A toy robot's head is turned by its left shoulder crank, and this part joins the two. Take the shoulder axis as datum, with x to the robot's left from its middle, y back, z up.

A fixed 3 mm steel rod lies on the axis. The crank's face is at x 28.1. It holds a hexagonal socket, 5.57 mm across flats and 12 mm deep, narrowing at 0.5° a side, with two flats level. A 0.3 mm chamfer opens its mouth to 6.2 mm across flats. The crank rocks so that a point above the axis swings 9.6° back and 14.4° ahead, 63 times a minute.

The head carries a 4.4 mm ball at x 7, z 12.5, which circles the neck's vertical axis at 7 mm radius. It should swing about 16° each way; by hand the head must go on to its stops at 24°. A forced head puts up to 57 N on the ball.

A bracket ends at x 5.6. Up to x 14, a wall ahead runs through (y, z) = (−2, −3.5), (−6.5, 2.3) and (−8.5, 10). The neck's flange starts at z 15.2. We need 100,000 a year.

It runs on steel and rubs on a ball, so it is moulded in acetal, in one piece: a flat fork, a tube along the rod and a hexagonal plug.

The slot decides the head's motion. The crank swings further one way than the other, so the slot's sides stand unequally, 2.3 mm ahead and 3.5 mm behind. That brings the ball to about 16° on both sides. The 5.8 mm slot leaves the ball 1.4 mm of play, so at either end of the swing a hand can turn the head on to its stops.

With 57 N at the ball, a prong is 2.4 mm wide and 3.4 mm thick just above the corner radius, 2 mm below the load: 57 × 2 × 6/(3.4 × 2.4²) = 35 MPa. The prongs widen toward their roots.

The tube is 6.6 mm across at the crank, growing slightly toward the fork, and clears the wall ahead. Its end sets the depth of the plug, which is 5.6 mm across flats, 8 mm long and tapered like the socket. Outside the socket's chamfer the tube's end still meets the crank's face, by (6.6 − 6.2)/2 = 0.2 mm at each flat. The bore is 3.2 mm at the fork.

The part in CadQuery (millimetres):

```python
"""Neck fork. Runs on the shoulder rod; its hexagon is pressed into the left shoulder crank, up to the end of its tube. The origin lies on the shoulder axis; X is back, Y up and Z to the robot's left. Z = 0 is the fork's inner face, 5.9 from the robot's middle."""

import math
import cadquery as cq

PIN_DRAFT = 0.6
PLAY = 0.2
LEAD_IN = 0.3
SHOULDER_Z = 175.0  # height of the shoulder axis from the floor
NECK_BALL = (7.0, 187.5)  # the ball that the fork pushes: its distance from the robot's middle, and its height from the floor
FORK_X, FORK_SLOT = 5.9, (-2.3, 3.5)  # its inner face, and the sides of its slot; the head rests for a moment at each end of its swing
FORK_T, FORK_PRONG, FORK_TUBE_D = 3.4, (3.0, 1.6), 6.6  # the prongs are given at root and tip
FORK_HEX = 5.6
FORK_PLUG_L = 8.0
THIN_ROD_D = 3.0
SHOULDER_WEB_X = 28.1


def tan(degrees):
    return math.tan(math.radians(degrees))


def turned(points):
    """A solid of revolution about Z, from (radius, z) points."""
    return cq.Workplane("XZ").polyline(points).close().revolve(360, (0, 0), (0, 1))


rise, (front, back), (root, tip), plug = NECK_BALL[1] - SHOULDER_Z, FORK_SLOT, FORK_PRONG, SHOULDER_WEB_X - FORK_X
nose, top, fork_foot = plug + FORK_PLUG_L, rise + 1.6, rise - 4.5

prongs = (
    cq.Workplane("XY")
    .polyline([(-2.6, 0), (2.6, 0), (back + root, fork_foot), (back + tip, top), (front - tip, top), (front - root, fork_foot)])
    .close()
    .extrude(FORK_T)
    .edges("|Z")
    .fillet(0.8)
)
slot = (
    cq.Workplane("XY")
    .center((front + back) / 2, (fork_foot + 1 + rise + 8) / 2)
    .rect(back - front, rise + 8 - (fork_foot + 1))
    .extrude(FORK_T)
    .edges("|Z")
    .fillet(1.5)
)

tube_r = FORK_TUBE_D / 2
tube = turned([(0, FORK_T), (tube_r + (plug - FORK_T) * tan(0.5), FORK_T), (tube_r, plug), (0, plug)])
hexagon = cq.Workplane("XY", origin=(0, 0, plug)).polygon(6, 2 * FORK_HEX / math.sqrt(3)).extrude(FORK_PLUG_L, taper=0.5)

# The bore has its size up to z = 6; beyond that it opens with draft. Its mouth is chamfered.
bore_r = (THIN_ROD_D + PLAY) / 2
bore = turned([
    (0, 0),
    (bore_r + LEAD_IN, 0),
    (bore_r, LEAD_IN),
    (bore_r, 6),
    (bore_r + (nose - 6) * tan(PIN_DRAFT), nose),
    (0, nose),
])

fork = (
    cq.Workplane("XY")
    .circle(FORK_TUBE_D / 2 + 0.25)
    .extrude(FORK_T)
    .union(prongs)
    .cut(slot)
    .union(tube)
    .union(hexagon)
    .cut(bore)
)

result = fork
```
